The last piece of a welding robot's wrist, 500 a year, carries the tool. Its face follows ISO 9409-1-50-4-M6: a 63 mm spigot, a 31.5 mm recess, four M6 from 45° on a 25 mm radius and a 6 mm dowel hole at 180°. Heights count from that face. At 45.5 mm it meets the wrist's neck, which has a 41 mm pilot and, on a 25 mm radius, a 2.5 mm dowel at 14° and four M4 screws from 0°.

A light ring, 77 mm inside and 84 outside, fills the rim between 39 and 47 mm, with a gasket under and over it. A round circuit board of 75 mm lies inside it, held by two M2.5 screws at ±45° on a 25 mm radius; the one at 45° also holds the earth lug. Two push buttons with M12 × 1 threads at ±135°, 28 mm up, and an M8 × 0.75 socket at 0°, 27 mm up, are wired to the board, and a 3 mm lead goes on to the tool through a sealing grommet for a 12 mm hole. The tool can twist it with 48 Nm. Dust and splashes must stay out.

Most of the part is round, so it is turned from 6061-T6 bar, 84 mm across to match the light ring, then milled, cross-drilled and polished.

A room of 41 mm diameter takes the neck's pilot and the wires. That leaves 2.5 mm of wall beside the M4 threads. A 7 mm web with a 12 mm hole for the lead closes it towards the tool. Buttons and socket screw in from flat seats 1.5 mm deep, where their seals can bear.

Above the rim two crossed slots, 20 mm wide, leave four posts. The board lies on the slots' floor at 39.7 mm and reaches out between the posts to the light ring. The posts carry the neck: four M4 at 3,000 N and friction of 0.15 hold 45 Nm, and the dowel takes what is left of the 48. The shoulder behind the spigot is 7.3 mm back, so that a tool made to the usual 7 mm bears on the face alone.

The part in build123d (millimetres):

```python
"""Flange body. The tool's face lies at z = -111 and looks down: a height counted from that face is z + 111."""

import math
from collections import namedtuple
from types import SimpleNamespace as Sizes
from build123d import *

PITCH = {2: 0.4, 2.5: 0.45, 3: 0.5, 4: 0.7, 5: 0.8, 6: 1, 8: 1.25, 12: 1.75}
CLEAR = {2: 2.4, 2.5: 2.9, 3: 3.4, 4: 4.5, 5: 5.5, 6: 6.6, 8: 9}
SUNK = 0.3  # a countersunk head lies this far under a round face
COUNTERSINK = {CLEAR[d]: 2 * (d + SUNK) for d in (3, 4)}  # for DIN 7991, by the clearance hole
DRILL_POINT = 118
SLIP = 0.02  # off the radius of a pilot
LEAD = 0.5
EDGE = 0.3
LARGE_PORT = Sizes(name="Large", r=58, reach=81, length=12.5, neck_r=54, spigot_r=50, spigot_l=11.5, mouth_r=42, screw=4, screw_l=12, screw_z=-6.1, screws=16, dowel=3, dowel_r=45.5)
SMALL_PORT = Sizes(name="Small", r=42, reach=64, length=11, neck_r=39.5, spigot_r=36.5, spigot_l=10, mouth_r=28, screw=3, screw_l=10, screw_z=-5.3, screws=16, dowel=2.5, dowel_r=32.5)
FOREARM_PORT = Sizes(name="Forearm", r=38, reach=64, length=9, neck_r=35.5, spigot_r=32.5, spigot_l=10, mouth_r=25, screw=3, screw_l=10, screw_z=-4.8, screws=20, dowel=2.5, dowel_r=28.5)
for port in (LARGE_PORT, SMALL_PORT, FOREARM_PORT):
    port.floor = -port.spigot_l - 0.5
DOWEL_L, DOWEL_OUT = 8, 3
PILOT = 1.5
FLANGE = Sizes(r=42, light_top=-64, light_low=-72, light_r=38.5, shoulder=-104, face=-111, spigot_r=31.5, recess_r=15.75, recess=6, bolt_r=25, dowel=6,
               button_z=-83, button_angles=(135, -135), socket_z=-84,
               room_r=20.5, room_floor=-98, post_r=29.5, slot=20, board_z=-71.3, board_r=37.5, way_r=6, neck_bore_r=19, board_hole_r=5.5, key_angle=14, gasket=1, gasket_room=0.8)
Drilling = namedtuple("Drilling", "at along d depth kind")  # kind: through, countersunk through, blind, flat, tap, tap through, tap through fine, ream, ream through
UP, DOWN = (0, 0, 1), (0, 0, -1)


def polar(r, angle, *z):
    return (r * math.cos(math.radians(angle)), r * math.sin(math.radians(angle)), *z)


def around(count, first=0):
    return [first + 360 * k / count for k in range(count)]


def broken(points):
    """The corners of an outline; a point with a third value is chamfered by that much."""
    corners = []
    for before, here, after in zip([points[-1], *points], points, [*points[1:], points[0]]):
        if len(here) == 2:
            corners.append(tuple(here))
            continue
        for other in (before, after):
            share = here[2] / math.dist(here[:2], other[:2])
            corners.append(tuple(a + (b - a) * share for a, b in zip(here[:2], other[:2])))
    return corners


def section(points):
    """The half section (r, z) of a round piece."""
    return Face(Wire.make_polygon([(r, 0, z) for r, z in broken(points)]))


def drilled_depth(hole):
    """How deep the drill's full diameter goes."""
    return hole.depth + {"tap": 3 * PITCH.get(hole.d, 0), "ream": 1}.get(hole.kind, 0)


def cutters(holes):
    """What the holes take away: threads at their major diameter, blind holes down to the drill's point."""
    solids = []
    for hole in holes:
        core = hole.d - {"tap": PITCH.get(hole.d), "ream": 0.2}.get(hole.kind, 0)
        steps = [(0, -0.3), (hole.d / 2, -0.3), (hole.d / 2, hole.depth)]
        if hole.kind == "countersunk through":
            mouth = COUNTERSINK[hole.d] / 2
            steps[1:2] = [(mouth + 0.3, -0.3), (hole.d / 2, mouth - hole.d / 2)]
        if hole.kind in ("tap", "ream"):
            steps += [(core / 2, hole.depth), (core / 2, drilled_depth(hole))]
        tip = core / 2 / math.tan(math.radians(DRILL_POINT / 2)) * (hole.kind in ("tap", "ream", "blind"))
        solids.append(Plane(hole.at, z_dir=hole.along) * Solid.revolve(section([*steps, (0, drilled_depth(hole) + tip)]), 360, Axis.Z))
    return solids


POST_TOP = FLANGE.light_top - PILOT
FLANGE_BOLTS = [polar(FLANGE.bolt_r, a) for a in around(4, 45)]
POSTS = [polar(FLANGE.bolt_r, a) for a in around(4)]
LUG_ANGLE = 45
BOARD_SCREWS = [polar(FLANGE.bolt_r, a) for a in (LUG_ANGLE, -LUG_ANGLE)]
FLANGE_KEY = polar(FLANGE.bolt_r, FLANGE.key_angle, POST_TOP)  # the dowel that clocks the neck to the body
SHOULDER_RELIEF = 0.3  # the tool bears on the face alone
BODY_SHOULDER = FLANGE.shoulder + SHOULDER_RELIEF
FLANGE_BODY = [(FLANGE.way_r, FLANGE.face + FLANGE.recess, LEAD), (FLANGE.recess_r, FLANGE.face + FLANGE.recess), (FLANGE.recess_r, FLANGE.face, LEAD), (FLANGE.spigot_r - SLIP, FLANGE.face, LEAD),
               (FLANGE.spigot_r - SLIP, BODY_SHOULDER), (FLANGE.r, BODY_SHOULDER, LEAD), (FLANGE.r, FLANGE.light_low, EDGE), (FLANGE.post_r, FLANGE.light_low), (FLANGE.post_r, POST_TOP),
               (FLANGE.room_r, POST_TOP, EDGE), (FLANGE.room_r, FLANGE.room_floor), (FLANGE.way_r, FLANGE.room_floor, LEAD)]
BUTTON = Sizes(thread=12, bezel=14.5, seat=FLANGE.r - 1.5, length=17)
SOCKET = Sizes(thread=8, cap=12, seat=FLANGE.r - 1.5, length=14)


def post_slots():
    """A cross that leaves four posts of the flange's inner wall."""
    with BuildSketch(mode=Mode.PRIVATE) as slots:
        for angle in (45, -45):
            Rectangle(2 * FLANGE.r, FLANGE.slot, rotation=angle)
    return slots.sketch


def flange_body_holes():
    side = lambda angle, z, part, seat_d: [Drilling(polar(FLANGE.r, angle, z), polar(-1, angle, 0), seat_d, FLANGE.r - part.seat, "flat"),
                                           Drilling(polar(FLANGE.r, angle, z), polar(-1, angle, 0), part.thread, FLANGE.r - FLANGE.room_r + 1, "tap through fine")]
    return dict(face=[*(Drilling((*p, FLANGE.face), UP, 6, 10, "tap") for p in FLANGE_BOLTS), Drilling((-FLANGE.bolt_r, 0, FLANGE.face), UP, FLANGE.dowel, 6.5, "ream")],
                top=[*(Drilling((*p, POST_TOP), DOWN, 4, 8.5, "tap") for p in POSTS), *(Drilling((*p, FLANGE.board_z), DOWN, 2.5, 5.5, "tap") for p in BOARD_SCREWS),
                     Drilling(FLANGE_KEY, DOWN, SMALL_PORT.dowel, DOWEL_L - DOWEL_OUT + 0.5, "ream")],
                side=[*(h for a in FLANGE.button_angles for h in side(a, FLANGE.button_z, BUTTON, 15)), *side(0, FLANGE.socket_z, SOCKET, 12.5)])


with BuildPart() as piece:
    revolve(section(FLANGE_BODY), axis=Axis.Z)
    extrude(Pos(0, 0, FLANGE.board_z) * post_slots(), amount=POST_TOP - FLANGE.board_z, mode=Mode.SUBTRACT)
    for holes in flange_body_holes().values():
        add(cutters(holes), mode=Mode.SUBTRACT)

result = piece.part
```
